This is the outer arm of a palletizing robot, from elbow to wrist. Datum: elbow axis, z along it; the wrist axis lies parallel, 1,200 mm forward. 500 a year.

- Elbow reducer: face at z = 44, spigot 250, sixteen M12 on 274 and, between two of them, a clocking pin of 8; it reaches in to z = −49.
- Motor on the far side: face at z = −87, pilot 114.3, four M12 on 200.
- Wrist: two taper bearings 50 × 72 × 15 and two seals 72 × 8, between ears whose inner faces are at z = ±45.
- End stops push at z = 65: going down, with up to 39 kN from drive and weight together, through a buffer 65 × 24 × 16 at 208 forward, 50 below; going up, with up to 33 kN, on a face that looks down, 15° from level, 183 behind the axis and 34 below.
- Cable fittings on the far side, 222 and 690 forward, two M5 each.
- A zero pin of 8 enters from the near side, 160 forward and 28 below, at z = 77.
- At the wrist hang 160 kg; hard waist starts bend the arm sideways with 6,100 N m at the elbow.
- Keep it light: its weight loads two drives.

Sideways bending is the hard case, and weight is penalised, so the arm is a closed box that shrinks toward the wrist: about 229 × 112 mm near the elbow, 107 × 80 near the wrist, with 8 mm walls. Ductile iron, sand cast round two cores, gives that taper together with barrel, bearing boss and stops in one piece.

The box's core needs openings, and I keep them to two rounded windows on the far side. At the larger one, 440 mm out, the sideways moment is about 3,900 N m and the nominal stress 38 N/mm², before the rise at the window's edge.

The reducer's face cuts into the box's near wall. There the wall is 12 mm thick and tapers inside to 8, so the load meets no thin spot. Outside, the cut leaves a 6 mm step, and its corner is still drawn sharp, where the sideways load crosses it. It must get a radius of 2 mm, which fits in the 3 mm beside the reducer's flange. A block on the box's near side carries the lower buffer; a webbed tail on the barrel meets the upper stop.

Reducer seat, motor pilot and both bearing seats are finished in one set-up, which keeps the two axes parallel.

The part in build123d (millimetres):

```python
"""Forearm, from the elbow axis: forward is -x, up is y."""

import math
from collections import namedtuple
from functools import cache
from build123d import *

FOREARM_LENGTH = 1200
ELBOW_RANGE = (-53, 73)
STOP_GAP = 2
STOCK = 3
DRAFT = 1.5
LEAD_IN = 1
EDGE = 0.8  # chamfer on the open rims of milled faces
PITCH = {3: 0.5, 4: 0.7, 5: 0.8, 6: 1, 8: 1.25, 10: 1.5, 12: 1.75, 16: 2, 20: 2.5}
TAP_DRILL = {3: 2.5, 4: 3.3, 5: 4.2, 6: 5, 8: 6.8, 10: 8.5, 12: 10.2, 16: 14, 20: 17.5}
ZERO_PIN_D = 8
Reducer = namedtuple("Reducer", "length flange_d flange_top flange_t spigot_d case_pcd case_bolts case_m carrier_d carrier_pcd carrier_m posts through dowel bore crank_r sun_d ratio rated peak tilt kg")
ELBOW_RV = Reducer(131, 295, -20, 18, 250, 274, 16, 12, 222, 190, 12, (30, 50, 70, 90), False, (8, 20), 60, 54, 28, 150, 3724, 9310, 7050, 44)
Motor = namedtuple("Motor", "frame body cap flange_t pilot_d pcd bolt shaft_d shaft_l key tip_m plug kw rated peak kg")
Plug = namedtuple("Plug", "thread pitch d height mouth amps")  # an angled motor plug
LARGE_PLUG = Plug(40, 1.5, 46, 62, (78, 0, 40), 70)
MEDIUM_MOTOR = Motor(180, 225, 45, 20, 114.3, 200, 12, 35, 79, (10, 8, 50), 8, LARGE_PLUG, 4.4, 28.4, 71, 23)
Buffer = namedtuple("Buffer", "length width height pitch")
SMALL_BUFFER = Buffer(65, 24, 16, 44)
BEARING_D = 72
BEARING_W = 15
SEAL_W = 8
SHOULDER_BORE = 64
CUP_SEAT_D = BEARING_D - 0.02  # N7: the bearings' cups are pressed in
BOSS_D = 92
CARRIER_Z = 82  # output face of the elbow reducer
X, Y, Z = Vector(1, 0, 0), Vector(0, 1, 0), Vector(0, 0, 1)
FLIP = Rot(180, 0, 0)


def facing(point, way=Z):
    """A place whose z axis points the given way."""
    return Location(Plane(point, x_dir=-Z if abs(way.X) > 0.9 else X, z_dir=way))


def ring(at, pcd, angles, first=0, z=0):
    """Places on a bolt circle: a count evenly spaced, or a list of angles."""
    angles = [360 / angles * k for k in range(angles)] if isinstance(angles, int) else angles
    return [at * Rot(0, 0, first + a) * Pos(pcd / 2, 0, z) for a in angles]


def drawn_in(height, draft=DRAFT):
    """How far a drafted wall stands back at a height from its parting."""
    return abs(height) * math.tan(math.radians(draft))


def on_wall(x, y, z, way, level):
    """A place on the drafted wall that looks along way * Y and lies at y where z = level."""
    return Location(Plane((x, y - way * drawn_in(z - level), z), x_dir=X, z_dir=Y * way + Z * math.copysign(drawn_in(1), z - level)))


def outline(points):
    """A closed wire through corners (x, y, radius)."""
    ends = []
    for k, (x, y, r) in enumerate(points):
        here = Vector(x, y)
        a, b = ((Vector(*points[j % len(points)][:2]) - here).normalized() for j in (k - 1, k + 1))
        half = math.radians(a.get_angle(b)) / 2
        ends.append((here + a * (r / math.tan(half)), here + (a + b).normalized() * (r / math.sin(half) - r), here + b * (r / math.tan(half))))
    edges = []
    for k, (start, middle, end) in enumerate(ends):
        edges += [Edge.make_three_point_arc(start, middle, end)] if points[k][2] else []
        edges.append(Edge.make_line(end, ends[(k + 1) % len(ends)][0]))
    return Wire(edges)


def rectangle(x0, x1, y0, y1, r=0):
    return [(x0, y0, r), (x1, y0, r), (x1, y1, r), (x0, y1, r)]


def slab(points, z0, z1, parting=None, edge=(0, 0)):
    """An outline raised from z0 to z1, drafted both ways from the parting if it has one; edge: the radii below and above."""
    level = z0 if parting is None else min(max(parting, z0), z1)
    with BuildPart() as body:
        face = Pos(0, 0, level) * Face(outline(points))
        for z in (z0, z1):
            if z != level:
                extrude(face if face.normal_at().Z * (z - level) > 0 else -face, abs(z - level), taper=0 if parting is None else DRAFT)
        for end, r in zip((0, -1), edge):
            if r:
                fillet(body.faces().filter_by(Plane.XY).sort_by(Axis.Z)[end].edges(), r)
    return body.part


def revolved(points):
    """A section of (r, z) or (r, z, radius) turned about z."""
    with BuildPart() as body:
        revolve(Plane.XZ * Face(outline([(*p, 0)[:3] for p in points])), Axis.Z)
    return body.part


def boss(at, d, z0, z1, parting=None, edge=2, taper=DRAFT):
    """A round boss, drafted away from the parting, with rounded rims."""
    level = z0 if parting is None else min(max(parting, z0), z1)
    r = lambda z: d / 2 - (0 if parting is None else abs(z - level) * math.tan(math.radians(taper)))
    side = [(r(z), z, edge if z in (z0, z1) and (z != level or parting is None) else 0) for z in sorted({z0, level, z1})]
    return Pos(*at) * revolved([(0, z0), *side, (0, z1)])


def cored(at, d, z0, z1, parting):
    """A cast hole, narrowest at the parting."""
    return boss(at, d, z0 - 1, z1 + 1, parting, edge=0, taper=-DRAFT)


def lofted(sections, plane):
    """A smooth body through outlines at levels along the plane's normal."""
    with BuildPart() as body:
        loft([plane.offset(level) * Face(outline(points)) for level, points in sections])
    return body.part


Facing = namedtuple("Facing", "what places d open rise", defaults=(0, STOCK))  # round; open: what is hollow already
Flat = namedtuple("Flat", "what places length width")
Seat = namedtuple("Seat", "what places d depth open fit", defaults=(0, True))  # a bore; if it fits, H7 (a cup seat N7) with a lead-in
Drilled = namedtuple("Drilled", "what places d depth through", defaults=(True,))
Reamed = namedtuple("Reamed", "what places d depth through", defaults=(True,))
Notch = namedtuple("Notch", "what places length depth")  # a vee of 90 degrees along x; its flank is the spot face of a hole at 45 degrees
Rim = namedtuple("Rim", "what places d")  # the chamfer round a faced boss


class Tapped(namedtuple("Tapped", "what places d depth through fine spare", defaults=(False, 0, 3))):  # spare: pitches of drilled hole under the tap
    pitch = property(lambda f: f.fine or PITCH[f.d])
    core = property(lambda f: f.d - f.fine if f.fine else TAP_DRILL[f.d])


def vee(length, depth):
    with BuildPart() as room:
        add(Plane.YZ.location * slab([(-depth, 0, 0), (0, -depth, 0), (depth, 0, 0)], -length / 2, length / 2))
        with Locations((-length / 2, 0), (length / 2, 0)):
            add(revolved([(0, -depth), (depth, 0), (0, 0)]))
    return room.part


def cutter(f):
    """The room that one machined feature takes."""
    if isinstance(f, Flat):
        return slab(rectangle(-f.length / 2, f.length / 2, -f.width / 2, f.width / 2), 0, STOCK + 1)
    if isinstance(f, Notch):
        return vee(f.length, f.depth)
    r = f.d / 2
    if isinstance(f, Rim):
        return revolved([(r - 2 * EDGE, EDGE), (r + EDGE, -2 * EDGE), (r + 4 * EDGE, EDGE)])
    if isinstance(f, Facing):
        return revolved([(0, 0), (r, 0), (r, f.rise + 1), (0, f.rise + 1)])
    if isinstance(f, Seat) and f.fit:
        return revolved([(0, -f.depth), (r, -f.depth), (r, -LEAD_IN), (r + LEAD_IN, 0), (0, 0)])
    if isinstance(f, Tapped) and not f.through:
        core, floor = f.core / 2, -f.depth - f.spare * f.pitch
        return revolved([(0, floor), (core, floor), (core, -f.depth), (r, -f.depth), (r, 0), (0, 0)])
    return revolved([(0, -f.depth), (r, -f.depth), (r, 0), (0, 0)])


def case_bolts(rv, at):
    return ring(at, rv.case_pcd, rv.case_bolts, 180 / rv.case_bolts if rv.case_bolts % 6 else 0)


def case_dowel(rv, at):
    """Between two screws, in the face of the flange that lies on the housing."""
    return at * Rot(0, 0, (360 if rv.case_bolts % 6 else 180) / rv.case_bolts) * Pos(rv.case_pcd / 2, 0, case_face(rv))


def dowel_hole(what, rv, place):
    """Each half of a reducer is centred by its spigot and clocked by a diamond pin, which stands half way in the casting."""
    return Reamed(what, [place], rv.dowel[0], rv.dowel[1] / 2, False)


def buffer_screws(buffer, places):
    return [at * Pos(way * buffer.pitch / 2, 0) for at in places for way in (-1, 1)]


def motor_bolts(motor, at):
    return ring(at, motor.pcd, 4, 45)


def case_face(rv):
    """From the output face to the face of the flange that lies on the housing."""
    return rv.flange_top - rv.flange_t


def bearing_boss(at, z0, z1, d=BOSS_D, room=SEAL_W):
    """Both faces, the two cup seats and the shoulder between them; room: what lies before the outer bearing."""
    near, far, deep, outer = facing((*at, z1)), facing((*at, z0), -Z), SEAL_W + BEARING_W, room + BEARING_W
    return [Facing("boss face", [near, far], d + 4, SHOULDER_BORE - 2 * STOCK),
            Seat("cup seat", [near], CUP_SEAT_D, outer, SHOULDER_BORE - 2 * STOCK), Seat("cup seat", [far], CUP_SEAT_D, deep, SHOULDER_BORE - 2 * STOCK),
            Seat("shoulder", [near * Pos(0, 0, -outer)], SHOULDER_BORE, z1 - z0 - outer - deep + 1, SHOULDER_BORE - 2 * STOCK, False)]


def boss_rim(places, d, height):
    """The edge of faces that lie at a height over the root of a drafted boss."""
    return Rim("rim", places, d - 2 * drawn_in(height))


HOLDER_SCREWS = [Pos(x, 0) for x in (-26, 26)]
ARM_PARTING = 110
STOP_BLOCK, STOP_BLOCK_Z = (-208, -50, 20), (44, 65, 77)  # its middle and both faces; its foot, the buffer's middle and its top
DOWN_BUFFER = on_wall(*STOP_BLOCK[:2], STOP_BLOCK_Z[1], -1, STOP_BLOCK_Z[0])
TAIL_ANGLE, TAIL_R, TAIL_W, TAIL_Z = 290, 186, 44, (-20, 65, 72)  # the upper stop's angle and its distance from the axis, the tail's width; the tail's foot, the middle of the push and the tail's top
TAIL = Rot(0, 0, TAIL_ANGLE - ELBOW_RANGE[0] + STOP_GAP) * Pos(0, SMALL_BUFFER.height - drawn_in(ARM_PARTING))
ELBOW_ZERO = Rot(0, 0, 190) * Pos(162, 0)  # the boss that takes the zero pin
WRIST = (-FOREARM_LENGTH, 0)
FOREARM_WALL, FOREARM_BARREL, FOREARM_FLOOR, FOREARM_END = 8, (-87, CARRIER_Z + case_face(ELBOW_RV)), -52, 42
ELBOW_SEAT = 72  # behind it the barrel is cored wider
ROOT_WALL, ROOT_TAPER, ROOT_FILLET = 12, 70, 6  # the reducer's face is milled into the box's near wall, which thickens inward under it
FOREARM_ROWS = [(-40, -119, 119, -62, 50), (-170, -106, 123, -62, 50), (-300, -77, 122, -61, 50), (-430, -64, 118, -58, 49), (-560, -57, 110, -55, 48),
                (-690, -47, 97, -52, 46), (-820, -42, 82, -48, 44), (-950, -43, 68, -45, 42), (-1080, -56, 51, -41, 39), (-1210, -73, 36, -37, 37)]
FOREARM_WINDOWS = [(-440, 28, 130, 66), (-930, 13, 100, 42)]  # core prints on the far side
ELBOW_BOX, FOREARM_HOLDER = facing((-222, 14, -68), -Z) * Rot(0, 0, -60), facing((-690, 10, -58), -Z) * Rot(0, 0, 90)
BOX_SCREWS = [Pos(x, x) for x in (-31, 31)]
BOX_PAD_D, HOLDER_PAD_D, PAD_ROOT = 116, 72, -11
ELBOW_MOTOR = facing((0, 0, FOREARM_BARREL[0])) * Rot(0, 0, 180)
ELBOW_NIPPLE = Rot(0, 0, 40) * facing((ELBOW_RV.flange_d / 2 + 1, 0, FOREARM_FLOOR + 6), X)
FOREARM_TOOLING = [(-162, -80), (-148, 92), (-1160, -48)]


def forearm_section(low, high, far, near, r):
    lean = lambda z: abs(z) * math.tan(math.radians(DRAFT))
    return [(high, 0, 0), (high - lean(near), near, r), (low + lean(near), near, r), (low, 0, 0), (low + lean(far), far, r), (high - lean(far), far, r)]


def forearm_skin():
    with BuildPart() as arm:
        add(lofted([(x, forearm_section(*row, 16)) for x, *row in FOREARM_ROWS], Plane.YZ))
        add(boss((0, 0), ELBOW_RV.flange_d + 4, FOREARM_BARREL[0] - STOCK, FOREARM_BARREL[1] + STOCK, 2))
        add(boss((WRIST[0], -16), 122, -FOREARM_END + 2, FOREARM_END - 2, 2, 10))
        add(boss(WRIST, 100, -FOREARM_END - STOCK, FOREARM_END + STOCK, 2))
        add(cored(WRIST, SHOULDER_BORE - 2 * STOCK, -FOREARM_END - STOCK, FOREARM_END + STOCK, 0), mode=Mode.SUBTRACT)
        add(slab(rectangle(STOP_BLOCK[0] - 35, STOP_BLOCK[0] + 35, *STOP_BLOCK[1:], 2), *STOP_BLOCK_Z[::2], 0, (0, 1)))  # stop block
        add(TAIL * slab(rectangle(TAIL_R - 35, TAIL_R + 34, 0, TAIL_W, 3), *TAIL_Z[::2], 0, (2, 1)))
        add(TAIL * slab([(128, -12, 3), (TAIL_R + 10, 1, 3), (TAIL_R + 10, TAIL_W - 1, 3), (112, TAIL_W + 24, 3)], TAIL_Z[0] + 2, FOREARM_BARREL[1] - 3, 0, (2, 2)))  # its web
        add(ELBOW_ZERO * boss((0, 0), 20, 42, CARRIER_Z - 5, 0))
        add(slab(rectangle(-222, -194, -32, 2, 4), 60, 80, 80, (2, 0)), mode=Mode.SUBTRACT)
        add(slab(rectangle(-378, -256, -20, 40, 6), 44, 54, 0, (0, 1.5)))  # label pad
        add(ELBOW_BOX * boss((0, 0), BOX_PAD_D, PAD_ROOT, STOCK, -20))
        add(FOREARM_HOLDER * boss((0, 0), HOLDER_PAD_D, PAD_ROOT, STOCK, -20))
        add(boss((0, 0), ELBOW_RV.spigot_d - 2 * STOCK + 2, FOREARM_FLOOR + 10, 60, 60, 0, 1), mode=Mode.SUBTRACT)
        add(boss((0, 0), ELBOW_RV.spigot_d + 6, FOREARM_FLOOR, FOREARM_BARREL[1] - ELBOW_SEAT + 2, edge=4), mode=Mode.SUBTRACT)
        add(cored((0, 0), MEDIUM_MOTOR.pilot_d - 2 * STOCK - 2, FOREARM_BARREL[0] - STOCK, FOREARM_FLOOR, FOREARM_FLOOR + 1), mode=Mode.SUBTRACT)
    return arm.part


def forearm_room():
    w, barrel, root = FOREARM_WALL, ELBOW_RV.flange_d / 2, FOREARM_BARREL[1] - ROOT_WALL
    with BuildPart() as room:
        add(lofted([(x, forearm_section(low + w, high - w, far + w, near - w, 9)) for x, low, high, far, near in FOREARM_ROWS], Plane.YZ))
        add(slab(rectangle(-1135, -60, -150, 150), -80, 80), mode=Mode.INTERSECT)
        add(revolved([(0, -80), (barrel, -80), (barrel, root, ROOT_FILLET), (barrel + ROOT_TAPER, FOREARM_BARREL[1]), (0, FOREARM_BARREL[1])]), mode=Mode.SUBTRACT)
        for x, y, length, width in FOREARM_WINDOWS:
            add(slab(rectangle(x - length / 2, x + length / 2, y - width / 2, y + width / 2, width / 2 - 1), -90, -20, 0))
    return room.part


@cache
def forearm_casting():
    with BuildPart() as arm:
        add(forearm_skin())
        add(forearm_room(), mode=Mode.SUBTRACT)
    return arm.part


FOREARM_CUTS = [
    Drilled("tooling holes", [facing((*at, z), Z * z) for at in FOREARM_TOOLING for z in (52, -64)], 9, 64),
    Facing("reducer face", [facing((0, 0, FOREARM_BARREL[1]))], ELBOW_RV.flange_d + 6, ELBOW_RV.spigot_d - 2 * STOCK, 6),
    Seat("reducer seat", [facing((0, 0, FOREARM_BARREL[1]))], ELBOW_RV.spigot_d, ELBOW_SEAT, ELBOW_RV.spigot_d - 2 * STOCK - 2),
    Tapped("reducer screws", case_bolts(ELBOW_RV, facing((0, 0, FOREARM_BARREL[1]))), ELBOW_RV.case_m, 25),
    dowel_hole("case dowel", ELBOW_RV, case_dowel(ELBOW_RV, Pos(0, 0, CARRIER_Z))), Reamed("zero hole", [ELBOW_ZERO * Pos(0, 0, CARRIER_Z - 5)], ZERO_PIN_D, 20, False),
    Facing("motor face", [ELBOW_MOTOR * FLIP], ELBOW_RV.flange_d + 6, MEDIUM_MOTOR.pilot_d - 2 * STOCK - 2),
    Seat("motor pilot", [ELBOW_MOTOR * FLIP], MEDIUM_MOTOR.pilot_d, FOREARM_FLOOR - FOREARM_BARREL[0] + 1, MEDIUM_MOTOR.pilot_d - 2 * STOCK - 2),
    Tapped("motor screws", motor_bolts(MEDIUM_MOTOR, ELBOW_MOTOR * FLIP), MEDIUM_MOTOR.bolt, 23),
    *bearing_boss(WRIST, -FOREARM_END, FOREARM_END, 100),
    Facing("box pad", [ELBOW_BOX], BOX_PAD_D + 2), Tapped("box screws", [ELBOW_BOX * at for at in BOX_SCREWS], 5, 12),
    Facing("holder pad", [FOREARM_HOLDER], HOLDER_PAD_D + 2), Tapped("holder screws", [FOREARM_HOLDER * at for at in HOLDER_SCREWS], 5, 12),
    boss_rim([ELBOW_MOTOR * FLIP], ELBOW_RV.flange_d + 4, FOREARM_BARREL[0] - 2), boss_rim([ELBOW_BOX], BOX_PAD_D, PAD_ROOT), boss_rim([FOREARM_HOLDER], HOLDER_PAD_D, PAD_ROOT),
    Tapped("buffer screws", buffer_screws(SMALL_BUFFER, [DOWN_BUFFER]), 5, 14),
    Tapped("grease nipple", [ELBOW_NIPPLE], 8, 28, True), Tapped("label screw", [Pos(-267, 32, 54)], 4, 7),
]
blank = forearm_casting()
features = FOREARM_CUTS

with BuildPart() as piece:
    add(blank)
    for feature in features:
        tool = cutter(feature)
        with Locations(*feature.places):
            add(tool, mode=Mode.SUBTRACT)

result = piece.part
```
